This is the front end of a servo motor that drives a robot's gearbox. It holds the motor on the robot, carries the front bearing and keeps gear oil out. Datum: the mounting face, with the shaft pointing forward.

- Robot: 110 mm bore, at least 9 mm deep, and four M10 threads in a 126 mm square.
- Bearing: 25 × 52 × 15 mm, front face 3 mm behind the datum. It locates the shaft both ways and takes up to 2.7 kN radially.
- Shaft seal: 25 × 40 × 7 mm, in front of the bearing.
- Housing: begins 22 mm behind the datum, 150 mm square with a 136 mm bore. Its corners are cut away from 52 mm off both centre lines, for the heads of the M10 screws. Four M5 tie bolts arrive from behind at (±68, ±28) mm and reach 10 mm past that joint.

The motor may warm by 60 K, and the bearing must stay tight in its seat. Each robot has three, so 3,600 a year.

At 3,600 a year a permanent mould pays, and a compact part without thin walls suits gravity die casting. I cast it in A356 with 2° of draft and turn the fits: a 110 mm pilot in front, a 136 mm spigot 3 mm long behind, and the bearing's and seal's seats between them.

Aluminium grows more than the steel ring: 52 × 11e-6 × 60 = 0.034 mm at 60 K. P7 isn't tight enough for that. It lets the seat be only 0.021 mm under, and the ring may be 0.013 mm under 52 mm itself, so the loosest pair would grip by 0.008 mm cold and have 0.026 mm of play at 60 K. I therefore hold the seat to 51.935 to 51.950 mm, and draw it at 51.942 mm. The loosest pair then grips by 0.037 mm cold and still by 0.003 mm at 60 K. The bearing is bought with clearance C4 instead of C3, because the tighter seat squeezes its outer ring more. The ring stands against a shoulder with a 36 mm opening, and a groove behind it takes a circlip. That locks the bearing both ways.

The pilot has a groove for an O-ring, and the shaft seal sits inside it, so oil is stopped on both paths. The M5 holes are blind, 14 mm deep in 22 mm of metal, and can't leak either. The mounting screws pass through the corners, outside the housing's bore.

CAD program (FreeCAD, mm):

```python
"""Large motor flange."""

import math
import FreeCAD as App
import Part
from FreeCAD import Vector

Z, ORIGIN = Vector(0, 0, 1), Vector(0, 0, 0)
LEAD_IN = 0.5
PLAY = 0.04
WARM_FIT = 0.058  # a ring in a motor's aluminium flange: 52 for a seat of 51.935 to 51.950 and clearance C4

WIDTH, PILOT, FLANGE = 150, 110, 22
SCREW_CLEAR, SCREW_AT = 11, 63  # M10: clearance hole, distance from the middle
TIE = (68, 28)
TIE_THREAD, TIE_DRILL = (5, 12), (4.2, 14)  # diameter, depth
STATOR = 136
BEARING = (52, 15)  # outside, width
SEAL = 40
MOTOR_CORNER = 10
PILOT_HEIGHT = 9
SPIGOT = 3
O_GROOVE = (2, 3.15, 2.5)
FRONT_SHOULDER = -3
BORE_CLIP = (55, 2.15)  # DIN 472


def four(u, v):
    """The corners of a rectangle."""
    return [(a * u, b * v) for a, b in ((1, 1), (-1, 1), (-1, -1), (1, -1))]


def outline(half, radius, level):
    """The outline of a square with rounded corners, across Z."""
    c = half - radius
    m = c + radius * math.sqrt(0.5)
    edges = []
    for k in range(4):
        turn = App.Rotation(Z, 90 * k)
        start, middle, end, after = [turn.multVec(Vector(x, y, level)) for x, y in ((half, c), (m, m), (c, half), (-c, half))]
        edges += [Part.Arc(start, middle, end).toShape(), Part.LineSegment(end, after).toShape()]
    return Part.Wire(edges)


def taper(depth, draft):
    return abs(depth) * math.tan(math.radians(draft))


def pad(half, radius, start, end, draft):
    """An outline drawn from start to end with draft."""
    inset = taper(end - start, draft)
    return Part.makeLoft([outline(half, radius, start), outline(half - inset, radius - inset, end)], True, True)


def turned(profile):
    """A profile (radius, height) revolved about Z."""
    points = [Vector(r, 0, z) for r, z in profile]
    return Part.Face(Part.makePolygon(points + points[:1])).revolve(ORIGIN, Z, 360)


def groove(root, mouth, start, width):
    return turned([(root, start), (mouth, start), (mouth, start + width), (root, start + width)])


back = -FLANGE - SPIGOT
spigot = (STATOR - PLAY) / 2
pilot = (PILOT - PLAY) / 2
seat = (BEARING[0] - WARM_FIT) / 2
seal = SEAL / 2
neck = seal - 2

outside = [
    (spigot - LEAD_IN, back), (spigot, back + LEAD_IN), (spigot, 0),
    (pilot, 0), (pilot, PILOT_HEIGHT - LEAD_IN), (pilot - LEAD_IN, PILOT_HEIGHT),
]
bore = [
    (seat + LEAD_IN, back), (seat, back + LEAD_IN), (seat, FRONT_SHOULDER),
    (neck + LEAD_IN, FRONT_SHOULDER), (neck, FRONT_SHOULDER + LEAD_IN),
    (neck, 1.5 - LEAD_IN), (neck + LEAD_IN, 1.5),
    (seal, 1.5), (seal, PILOT_HEIGHT - LEAD_IN), (seal + LEAD_IN, PILOT_HEIGHT),
]

flange = turned(outside + bore[::-1])
flange = flange.fuse(pad(WIDTH / 2, MOTOR_CORNER, 0, -FLANGE, draft=2)).removeSplitter()

flange = flange.cut(turned([(0, back), *bore, (0, PILOT_HEIGHT)]))
flange = flange.cut(groove(PILOT / 2 - O_GROOVE[0], PILOT / 2 + 1, O_GROOVE[2], O_GROOVE[1]))

# In the flange, behind the front bearing
clip, clip_width = BORE_CLIP
flange = flange.cut(groove(clip / 2, BEARING[0] / 2 - 0.5, FRONT_SHOULDER - BEARING[1] - clip_width, clip_width))

for x, y in four(SCREW_AT, SCREW_AT):
    flange = flange.cut(Part.makeCylinder(SCREW_CLEAR / 2, FLANGE + 2, Vector(x, y, -FLANGE - 1)))

(d, depth), (drill, drilled) = TIE_THREAD, TIE_DRILL
tapped = turned([(0, 0), (d / 2, 0), (d / 2, depth), (drill / 2, depth), (drill / 2, drilled), (0, drilled + 0.3 * drill)])
for x, y in four(*TIE):
    flange = flange.cut(tapped.translated(Vector(x, y, -FLANGE)))

result = flange
Part.show(result)
```
